This base carries a window cleaning robot and closes a room on the glass that a fan keeps 3.3 kPa below outside; it lives wet, beside a lithium pack, 30,000 a year. From its centre on the glass (mm, z outward) it meets a 245 square shell at z 14, screwed at (±112, ±66) and (±84, ±112), z 40; two track tunnels, 122 x 22 inside, at y ±75; a fan on (±38, ±33) with a turning 32.6 eye at the centre; tanks on (±99, ±31), z 39; a circuit board at z 27; a 31 x 56 x 26 pack at x -66.5; sprung edge probes, foot 18 and rod 4.6, at (±107.5, ±107.5); and a floating cloth plate's 4.6 pins at (±112, ±46) and (±58, ±112). Its lower side holds an M8 supply socket and a 5 mm pin at (-24, -114.5) for a 6 mm rope that jerks with 570 N. Three ribs of the shell, at x -40, -30 and -8, reach down to z 38.4 with their ends at y -102.7, and take a share of that jerk from an upstand on this base.

Everything hangs on this part and it must not leak, so I make it one injection moulding, in flame-rated PC-ABS because of the pack and socket. A tray 187 mm square drops to 3 mm above the glass; a ledge round it carries shell, tanks, probes and pins. The floor is 2 mm thick, with 7 mm ribs and a ring rib that joins them round the fan.

Screw posts on the floor are blind, and tall ones are cored from below, so walls stay thin and air stays out. A fixed lip, 31.4 across, runs inside the fan's eye with 0.6 mm to spare. The probe towers are bored in three steps for foot, spring and rod.

A slide forms the 84 x 22 bay for socket and rope. Its back wall leaves 10 mm behind the pin for the rope. Round the pin its roof and floor are 3.4 mm thick: 285 N on each gives 285 / (5 x 3.4) = 17 MPa in bearing.

The model, in CadQuery:

```python
"""Chassis. An airtight tray: a low floor inside the pad, and a ledge round it that carries the shell."""

import math
import cadquery as cq

WALL, THIN, RIB = 2, 1.6, 1.2
DRAFT, FINE = 1, 0.6  # degrees; fine in pilot holes and the probes' foot bores, on the fan posts' tips and on the bay
GAP = 0.2  # between mouldings that only lie side by side
BIG, SMALL = 2.9, 2.2  # thread-forming screws
PILOT = {BIG: 2.3, SMALL: 1.75}
CLEAR = {BIG: 3.2, SMALL: 2.5}
BOSS = {BIG: 6.4, SMALL: 5}
RECESS = {BIG: 6.4, SMALL: 5}
PILOT_DEPTH = {BIG: 9, SMALL: 7}
LEAD_IN = 0.3
RUBBER_GROMMET_T = 1.5  # panel thickness
RUBBER_GROMMET_OD = 9  # flange diameter
RUBBER_GROMMET_F = 1.5  # flange thickness, each side
RUBBER_GROMMET_H = 4.5  # height over all
BODY, CORNER = 245, 8
SEAM_Z = 14
OVAL_X = 99
SHELL_SCREWS = [(sx * x, sy * y) for x, y in ((112, 66), (84, 112)) for sx in (1, -1) for sy in (1, -1)]
SHELL_BOSS_Z = 40
TANK_RIM_Z = 41
TANK_SCREW_Y = 31
FLOOR_Z, LEDGE_Z = 3, SEAM_Z - WALL  # undersides
FLOOR_TOP = FLOOR_Z + WALL
TUB, TUB_R = (187, 187), 16  # the low floor inside the pad
LIP_H = 4
FLOOR_RIB_H, FLOOR_RIBS_X, FLOOR_RIBS_Y, RING_RIB_GAP = 7, (-49, 48, 66), (-39, -21, 0, 21, 39), 4.4
BAY_W, BAY_H, BAY_BACK_Y = 84, 22, -102  # room for a finger on each side of the plug's collar; an angled plug and the rope's knot stay inside the outline
BAY_Z, BAY_TOP = SEAM_Z + BAY_H / 2, SEAM_Z + BAY_H + WALL
SOUND_HOLE, SOUND_HOLES = 3, [(x, BAY_Z + z) for x in (27, 32, 37) for z in (-7.5, -2.5, 2.5, 7.5)]  # for the buzzer, in the bay, where no rain gets
JACK_X = 16
JACK_THREAD = 8
JACK_FLAT = 3.4
ROPE_PIN = 5
ROPE_PIN_AT = (-24, -114.5)
ROPE_SEAT = (28, 20, 1.2)  # the bay's roof and floor are thicker round the pin: width at the wall, width on top, height
UPSTAND = (38, 5)  # width and height, on the bay's roof; the shell's ribs hook in front of it and share the rope's jerk
PAD_SEAT_Z = 4.5
TAPE = (120, 10, 2.5)
PLATE_Z = PAD_SEAT_Z + TAPE[2]
PLATE_TOP = PLATE_Z + WALL
PAD_PINS = [(sx * x, sy * y) for x, y in ((112, 46), (58, 112)) for sx in (1, -1) for sy in (1, -1)]
PAD_GUIDE_D = 5.6
PAD_GUIDE_TOP = 23.5
FORK_Y = 97.6
LEAD_FORKS = [(x, s * FORK_Y) for x in (-64, 64) for s in (1, -1)] + [(0, FORK_Y)]
PROBE_XY = 107.5
PROBE_RISE = 1.5
PROBES = [(sx * PROBE_XY, sy * PROBE_XY) for sy in (1, -1) for sx in (1, -1)]
FOOT_D = 18
FOOT_H = 10.5
ROD_D = 4.6
ROD_TOP = 31.5
SPRING_D = 7
SPRING_L = 12
SPRING_Z = 3.2
SPRING_TOP = SPRING_Z + SPRING_L
GUIDE_TOP = 22
PROBE_SCREW = (-3, 7.5)
HALL_X = 9
PROBE_BOARD_Z = ROD_TOP + 3.6  # the Hall switch under it sees 50 mT on glass and 7 mT past an edge
TRACK_Y = 75
WHEELBASE = 80
AXLE_Z = 20
HOOD_R = 21.2
HOOD_Z = 11
HOOD_FOOT = -14
LUG_X = 28.5
LUG_Y = -4
LUG_Z = 6.5
TIE_Z, TIE_RECESS = 18, 1.2  # a screw from below ties the floor to the middle of each tunnel
INLET_D, INLET_LIP_Z, GRILLE_HOLE, GRILLE_PITCH = 29, 8, 3, 4.15
VOLUTE, ROOF_Z = ((1, 38), (-2, 41)), 16  # centre and radius of the spiral's two half turns
CHIMNEY_Y = 25
CHIMNEY_R = 6
FAN_SCREWS = [(sx * 38, sy * 33) for sx in (1, -1) for sy in (1, -1)]
GROMMET_Z, GROMMET_SET = ROOF_Z + (THIN + RUBBER_GROMMET_T) / 2, 0.3  # the screw squeezes it until its head lands on the post
FAN_SEAT_Z, FAN_POST_Z = GROMMET_Z + RUBBER_GROMMET_F - RUBBER_GROMMET_H, GROMMET_Z + RUBBER_GROMMET_F - GROMMET_SET
BATTERY = (31, 56, 26)
BATTERY_X = -66.5
BATTERY_PAD_SET = 1.4
BATTERY_Z = FLOOR_TOP + BATTERY_PAD_SET
CLAMP_Z = BATTERY_Z + BATTERY[2] + BATTERY_PAD_SET
CLAMP_SCREW_Y = 35.5
BOARD_Z = 27
BOARD_SCREWS = [(35, -50), (76, -50), (76, 36), (48, 36)]
TUBE = (5, 8)
TUBE_AT = (57, -10)
TUBE_Z = 11


def lean(height, draft=DRAFT):
    return abs(height) * math.tan(math.radians(draft))


def polar(r, angle):
    return r * math.cos(math.radians(angle)), r * math.sin(math.radians(angle))


def place(solid, spots, z0, z1):
    """Copies of a solid that stands on the origin; they start at z0 and point toward z1."""
    turn = 180 if z1 < z0 else 0
    return cq.Workplane().newObject([solid.moved(cq.Location((x, y, z0), (turn, 0, 0))) for x, y in spots])


def pull(width, length, z0, z1, draft=DRAFT, r=0, spots=((0, 0),)):
    """Rectangles, with round corners if r is given, from z0 to z1; they narrow toward z1 by the draft."""
    outline = cq.Sketch().rect(width, length)
    if r:
        outline = outline.vertices().fillet(r)
    block = cq.Workplane().placeSketch(outline).extrude(abs(z1 - z0), taper=draft)
    return place(block.val(), spots, z0, z1)


def rounds(spots, d, z0, z1, draft=DRAFT):
    """Round bosses or cores from z0 to z1, d across at z1 and wider toward z0 by the draft."""
    if draft:
        solid = cq.Solid.makeCone(d / 2 + lean(z1 - z0, draft), d / 2, abs(z1 - z0))
    else:
        solid = cq.Solid.makeCylinder(d / 2, abs(z1 - z0))
    return place(solid, spots, z0, z1)


def bores(spots, d, z0, z1):
    """Straight holes from z0 to z1, with a lead-in at z0."""
    return rounds(spots, d, z0, z1, 0).add(rounds(spots, d, z0, z0 + math.copysign(LEAD_IN, z1 - z0), 45))


def pilots(spots, screw, z0, z1):
    """Cored holes for thread-forming screws, which enter at z0."""
    return rounds(spots, PILOT[screw] - 2 * lean(z1 - z0, FINE), z0, z1, FINE).add(
        rounds(spots, PILOT[screw] - 0.1, z0, z0 + math.copysign(LEAD_IN, z1 - z0), 45)
    )


def fork(x, y, z0, z1):
    """Two prongs that grip a thin lead which runs along x."""
    return pull(4, RIB + 0.4, z0, z1, spots=[(x, y + s * 1.7) for s in (1, -1)])


def posts(body, spots, screw, floor, top):
    """Screw posts that stand on a floor; tall ones are cored from below, and the floor stays airtight."""
    cored = top - floor > PILOT_DEPTH[screw] + 5
    body = body.union(rounds(spots, BOSS[screw], floor, top, 1.5 if cored else DRAFT))
    body = body.cut(pilots(spots, screw, top, top - PILOT_DEPTH[screw] if cored else floor))
    if cored:
        body = body.cut(rounds(spots, BOSS[screw] - 2.4, floor - WALL, top - PILOT_DEPTH[screw] - THIN))
    return body


UPSTAND_Y = BAY_BACK_Y - lean(BAY_TOP - SEAM_Z, FINE)  # its front; its back runs on from the bay's
PROBE_SCREWS = [(x + s * PROBE_SCREW[1], math.copysign(PROBE_XY - HALL_X + PROBE_SCREW[0], y)) for x, y in PROBES for s in (1, -1)]
LUG_SCREWS = [(sx * (WHEELBASE / 2 + LUG_X), sy * TRACK_Y + s * LUG_Z) for sy in (1, -1) for sx in (1, -1) for s in (1, -1)]
CLAMP_SCREWS = [(BATTERY_X, s * CLAMP_SCREW_Y) for s in (1, -1)]
TANK_SCREWS = [(sx * OVAL_X, sy * TANK_SCREW_Y) for sx in (1, -1) for sy in (1, -1)]
TIE_SCREWS = [(0, s * (TRACK_Y - TIE_Z)) for s in (1, -1)]
TRACK_SLOT = (WHEELBASE + 2 * HOOD_R - 4, 2 * HOOD_Z)
WELL_D = RECESS[BIG] + 0.6


def volute_outline(grow, z):
    """Plan of the spiral: two half turns that widen clockwise, and the outlet after them."""
    (near_x, near_r), (far_x, far_r) = VOLUTE
    back, front, side = far_x - far_r - grow, near_x + near_r + grow, CHIMNEY_Y + grow
    corner, neck_r, turn_r = CHIMNEY_R + grow, 3, near_r + grow
    reach = math.sqrt((turn_r + neck_r) ** 2 - (side + neck_r) ** 2)  # from the near half turn's centre to the neck's
    part = turn_r / (turn_r + neck_r)
    return (
        cq.Workplane(origin=(0, 0, z))
        .moveTo(back, 0)
        .lineTo(back, side - corner)
        .tangentArcPoint((back + corner, side), relative=False)
        .lineTo(near_x - reach, side)
        .tangentArcPoint((near_x - reach * part, (side + neck_r) * part), relative=False)
        .threePointArc((near_x, turn_r), (front, 0))
        .threePointArc((far_x, -far_r - grow), (back, 0))
        .close()
        .val()
    )


def volute(grow, z0, z1):
    """The spiral from z0 to z1; it narrows toward z1 by the draft."""
    wires = [volute_outline(grow, z0), volute_outline(grow - lean(z1 - z0), z1)]
    return cq.Workplane(obj=cq.Solid.makeLoft(wires, True))


lip, mouth = BODY - 2 * WALL - 2 * GAP, BAY_H - 0.2


def bay_outline(y):
    """The bay's opening at y, with the rope's seats in its roof and floor; it narrows inward."""
    inset = lean(y + BODY / 2, FINE)
    w, h = BAY_W / 2 - inset, mouth / 2 - inset
    slope = math.atan2(ROPE_SEAT[2], (ROPE_SEAT[0] - ROPE_SEAT[1]) / 2)
    foot, top = [width / 2 + inset * math.tan(slope / 2) for width in ROPE_SEAT[:2]]
    x = ROPE_PIN_AT[0]
    roof = [(-w, h), (x - foot, h), (x - top, h - ROPE_SEAT[2]), (x + top, h - ROPE_SEAT[2]), (x + foot, h), (w, h)]
    points = roof + [(px, -pz) for px, pz in reversed(roof)]
    wire = cq.Wire.makePolygon([cq.Vector(px, y, BAY_Z + pz) for px, pz in points], close=True)
    return wire.fillet2D(1 - inset, [v for v in wire.Vertices() if abs(abs(v.X) - w) < 0.01])


rim = pull(lip, lip, SEAM_Z, SEAM_Z + LIP_H, 2, CORNER - WALL).cut(
    pull(lip - 2.8, lip - 2.8, SEAM_Z + LIP_H, SEAM_Z, DRAFT, CORNER - WALL - 1.4)
)

ribs = (
    volute(RING_RIB_GAP + RIB + 0.2, FLOOR_TOP, FLOOR_TOP + FLOOR_RIB_H)  # a ring joins the ribs round the fan
    .union(pull(RIB + 0.3, 2 * FLOOR_RIBS_Y[-1], FLOOR_TOP, FLOOR_TOP + FLOOR_RIB_H, spots=[(x, 0) for x in FLOOR_RIBS_X]))
    .union(pull(TUB[0] - WALL, RIB + 0.3, FLOOR_TOP, FLOOR_TOP + FLOOR_RIB_H, spots=[(0, y) for y in FLOOR_RIBS_Y]))
    .cut(volute(RING_RIB_GAP, FLOOR_TOP + FLOOR_RIB_H, FLOOR_TOP))
    .union(pull(BATTERY[0] + 4, BATTERY[1] + 4, FLOOR_TOP, FLOOR_TOP + 12, r=2, spots=[(BATTERY_X, 0)]))  # battery pocket
    .cut(pull(BATTERY[0] + 0.6 + 2 * lean(12), BATTERY[1] + 0.6 + 2 * lean(12), FLOOR_TOP + 12, FLOOR_TOP, r=0.5, spots=[(BATTERY_X, 0)]))
)

chassis = (
    pull(BODY, BODY, SEAM_Z, LEDGE_Z, 5, CORNER)
    .union(pull(*TUB, LEDGE_Z, FLOOR_Z, 3, TUB_R))
    .edges("<Z")
    .fillet(2)
    .cut(pull(TUB[0] - 2 * WALL, TUB[1] - 2 * WALL, SEAM_Z, FLOOR_TOP, 3, TUB_R - WALL))
    .union(rim)
    .union(ribs)
    .cut(pull(*TRACK_SLOT, FLOOR_Z, FLOOR_TOP, 0, 3, [(0, TRACK_Y), (0, -TRACK_Y)]))
)

# fan inlet: a lip that runs inside the impeller's eye, and a round grille
grille = [(0, 0)] + [polar(k * GRILLE_PITCH, 60 * i / k) for k in (1, 2, 3) for i in range(6 * k)]
chassis = (
    chassis.union(rounds([(0, 0)], INLET_D + 2 * RIB, FLOOR_TOP, INLET_LIP_Z))
    .cut(rounds([(0, 0)], INLET_D, INLET_LIP_Z, FLOOR_TOP))
    .cut(rounds(grille, GRILLE_HOLE, FLOOR_Z, FLOOR_TOP, 0))
)

chassis = posts(chassis, LUG_SCREWS, BIG, FLOOR_TOP, AXLE_Z + LUG_Y)
chassis = posts(chassis, TANK_SCREWS, BIG, SEAM_Z, TANK_RIM_Z - WALL)
chassis = posts(chassis, BOARD_SCREWS, BIG, FLOOR_TOP, BOARD_Z)
chassis = posts(chassis, CLAMP_SCREWS, BIG, FLOOR_TOP, CLAMP_Z)
chassis = posts(chassis, PROBE_SCREWS, SMALL, SEAM_Z, PROBE_BOARD_Z)

# shouldered posts for the fan's grommets
chassis = (
    chassis.union(rounds(FAN_SCREWS, RUBBER_GROMMET_OD - 2, FLOOR_TOP, FAN_SEAT_Z))
    .union(rounds(FAN_SCREWS, 2 * SMALL, FAN_SEAT_Z, FAN_POST_Z, FINE))
    .cut(pilots(FAN_SCREWS, SMALL, FAN_POST_Z, FAN_POST_Z - PILOT_DEPTH[SMALL]))
    .cut(rounds(FAN_SCREWS, RUBBER_GROMMET_OD - 5, FLOOR_Z, FAN_POST_Z - PILOT_DEPTH[SMALL] - THIN))
)

# pads for the screws that tie the floor to the tunnels
chassis = (
    chassis.union(rounds(TIE_SCREWS, RECESS[SMALL] + 2.6, FLOOR_TOP, AXLE_Z + HOOD_FOOT, 0))
    .cut(rounds(TIE_SCREWS, RECESS[SMALL], FLOOR_Z, FLOOR_Z + TIE_RECESS, 0))
    .cut(rounds(TIE_SCREWS, CLEAR[SMALL], FLOOR_Z, AXLE_Z + HOOD_FOOT, 0))
)

# spigot for the sensor tube
chassis = (
    chassis.union(rounds([TUBE_AT], TUBE[1], FLOOR_TOP, TUBE_Z))
    .union(rounds([TUBE_AT], TUBE[0] + 0.2, TUBE_Z, TUBE_Z + 7, 1.5))
    .cut(rounds([TUBE_AT], 2.5, FLOOR_Z, TUBE_Z + 7))
)

# wells for the shell's screws
chassis = (
    chassis.union(rounds(SHELL_SCREWS, WELL_D + 2 * THIN, SEAM_Z, SHELL_BOSS_Z))
    .cut(rounds(SHELL_SCREWS, WELL_D, LEDGE_Z, SHELL_BOSS_Z - WALL))
    .cut(rounds(SHELL_SCREWS, CLEAR[BIG], SHELL_BOSS_Z - WALL, SHELL_BOSS_Z, 0))
)

# towers for the pad plate's springs and pins
chassis = (
    chassis.union(rounds(PAD_PINS, SPRING_D + 0.6 + 2 * THIN, SEAM_Z, PAD_GUIDE_TOP))
    .cut(rounds(PAD_PINS, SPRING_D + 0.6, LEDGE_Z, PLATE_TOP + SPRING_L))
    .cut(bores(PAD_PINS, PAD_GUIDE_D, PLATE_TOP + SPRING_L, PAD_GUIDE_TOP))
)

# probe towers, bored in three steps: foot, spring, rod
chassis = (
    chassis.union(rounds(PROBES, FOOT_D + 3.4, LEDGE_Z, FLOOR_Z))
    .union(rounds(PROBES, SPRING_D + 4.4, SEAM_Z, SPRING_TOP + WALL))
    .union(rounds(PROBES, ROD_D + 3.6, SPRING_TOP + WALL, GUIDE_TOP))
    .cut(rounds(PROBES, FOOT_D + 0.3, FLOOR_Z, FOOT_H + PROBE_RISE, FINE))
    .cut(rounds(PROBES, SPRING_D + 0.6, FOOT_H, SPRING_TOP))
    .cut(bores(PROBES, ROD_D + 0.4, SPRING_TOP, GUIDE_TOP))
)

# forks that hold the probes' leads
for x, y in LEAD_FORKS:
    chassis = chassis.union(fork(x, y, SEAM_Z, SEAM_Z + 7))

# bay for the supply socket and the rope pin
bay = cq.Solid.makeLoft([bay_outline(-BODY / 2), bay_outline(BAY_BACK_Y)], True)
jack_r, jack_flat = (JACK_THREAD + GAP) / 2, JACK_FLAT + GAP / 2
jack_h = math.sqrt(jack_r**2 - jack_flat**2)
jack = (
    cq.Workplane("XZ", origin=(JACK_X, BAY_BACK_Y, BAY_Z))
    .moveTo(jack_flat, -jack_h)
    .threePointArc((-jack_r, 0), (jack_flat, jack_h))
    .close()
    .extrude(-WALL - 1)
)
sound = cq.Workplane("XZ", origin=(0, BAY_BACK_Y, 0)).pushPoints(SOUND_HOLES).circle(SOUND_HOLE / 2).extrude(-WALL - 1)
chassis = (
    chassis.union(pull(BAY_W + 2 * WALL + 0.4, BODY / 2 + BAY_BACK_Y + WALL, SEAM_Z, BAY_TOP, FINE, spots=[(0, (BAY_BACK_Y + WALL - BODY / 2) / 2)]))
    .union(pull(UPSTAND[0], WALL, BAY_TOP, BAY_TOP + UPSTAND[1], FINE, spots=[(ROPE_PIN_AT[0], UPSTAND_Y + WALL / 2)]))
    .cut(cq.Workplane(obj=bay))
    .cut(jack)
    .cut(sound)
    .cut(rounds([ROPE_PIN_AT], ROPE_PIN + GAP, LEDGE_Z, BAY_TOP, 0))
)

result = chassis
```
